Background: in a fibre cabinet, patch cords run vertically down a back corner and need guiding without being threaded through.

Requirements, from the screw's axis on the mounting face:
- One M4 thread in a flat steel rail; the screw is driven from the front with a 2.5 mm hexagon key.
- Holds 72 cords of up to 3 mm, loosely.
- A cord with its plugs on must go in sideways by hand, and a cord hanging straight must not fall out.
- No sharp edges towards the cords.
- 10 N downwards at the outer end.
- The side wall is 30 mm away on one side, a port panel 27 mm on the other.
- 6,000 a year, indoors.

A closed hoop would need threading, and a plain gap would let cords drop out. This hoop has a gap 3.5 mm wide, skewed by 45 degrees, whose ends overlap by 5 mm. A hanging cord always meets one of them; turned to the slant, it slips through. The gap lies opposite the screw, so the 2.5 mm key passes through it too.

The hoop is 40 wide, 70 deep and 13 high, with 4 mm walls. Its inside of 32 × 62 is about 1,980 mm². Seventy-two cords in square packing fill 72 × 3² = 650, a third of it.

Black PA6 with 30% glass is stiff enough: 10 N at the outer end puts 6 to 7 MPa into one arm.

At 6,000 a year a mould pays. It parts on the middle plane, with 1 degree of draft each way, and needs a slide for the screw hole and one for the gap. The hoop's edges are rounded at 0.8 for the cords. The gap leaves the mould with square edges, which even free of flash would miss the need for no sharp edges towards the cords. They are scraped to about the same 0.8 after moulding, as a slide that draws outward cannot round the inner ones. The program draws the ring as scraped; the mould's slide is the plain slit.

CAD program (CadQuery, mm):

```python
"""Cable ring. Its foot lies on y = 0; the screw's key goes in through the slit."""

import cadquery as cq

SIDES = (-1, 1)
M4_HOLE = 4.5
RING_W, RING_L, RING_T, RING_WALL, RING_R = 40, 70, 13, 4, 12
RING_SLIT, RING_SKEW, RING_LAP = 3.5, 45, 5  # the ends overlap at a skewed slit, which a cord passes only when turned
DRAFT = 1
EDGE = 0.8  # radius of the edges; the gap's are scraped to it after moulding
PROUD, LIP = 0.05, 0.6  # the plate that shapes the gap's edges stands proud of the drafted wall; it acts this far from the slit


def ring_slit(lip=0):
    """The slit in a ring's front, with blunt ends; it runs on outward as the mould's slide. A lip widens it all round."""
    front = RING_L - RING_WALL - 1
    slit = (
        cq.Workplane("XZ")
        .workplane(offset=front)
        .transformed(rotate=(0, 0, -RING_SKEW))
        .rect(RING_SLIT + 2 * lip, 2 * RING_T)
        .extrude(RING_W, taper=-DRAFT / 2)
    )
    ends = (
        cq.Workplane("XZ")
        .workplane(offset=front)
        .pushPoints([(s * (RING_LAP + RING_SLIT) / 2, s * RING_T / 2) for s in SIDES])
        .rect(RING_SLIT + 2 * lip, RING_LAP + 2 * lip)
        .extrude(RING_W, taper=-DRAFT / 2)
    )
    return slit.union(ends)


def scraped_gap():
    """The slit with its edges scraped round: what a plain plate, parted by the slit and rounded all over, leaves free."""
    arms = (
        cq.Workplane("XZ")
        .workplane(offset=RING_L - RING_WALL - PROUD)
        .rect(RING_W, RING_T + 2 * PROUD)
        .extrude(RING_WALL + 2 * PROUD)
        .cut(ring_slit())
        .edges()
        .fillet(EDGE)
    )
    return ring_slit(LIP).cut(arms)


def hoop(inset, taper):
    """The upper half of a ring's outline, set in from the outside and filled."""
    outline = (
        cq.Sketch()
        .rect(RING_W - 2 * inset, RING_L - 2 * inset)
        .vertices("<Y")
        .fillet(RING_R - inset)
        .reset()
        .vertices(">Y")
        .fillet(RING_WALL + 1.5 - inset)
        .reset()
    )
    return (
        cq.Workplane("XY", origin=(0, -RING_L / 2, 0))
        .placeSketch(outline)
        .extrude(RING_T / 2, taper=taper)
    )


ring = (
    hoop(0, DRAFT)
    .cut(hoop(RING_WALL, -DRAFT))
    .mirror("XY", union=True)
    .faces("|Z")
    .edges()
    .fillet(EDGE)
    .cut(scraped_gap())
    .cut(cq.Workplane("XZ").circle(M4_HOLE / 2).extrude(2 * RING_WALL))
)

result = ring
```
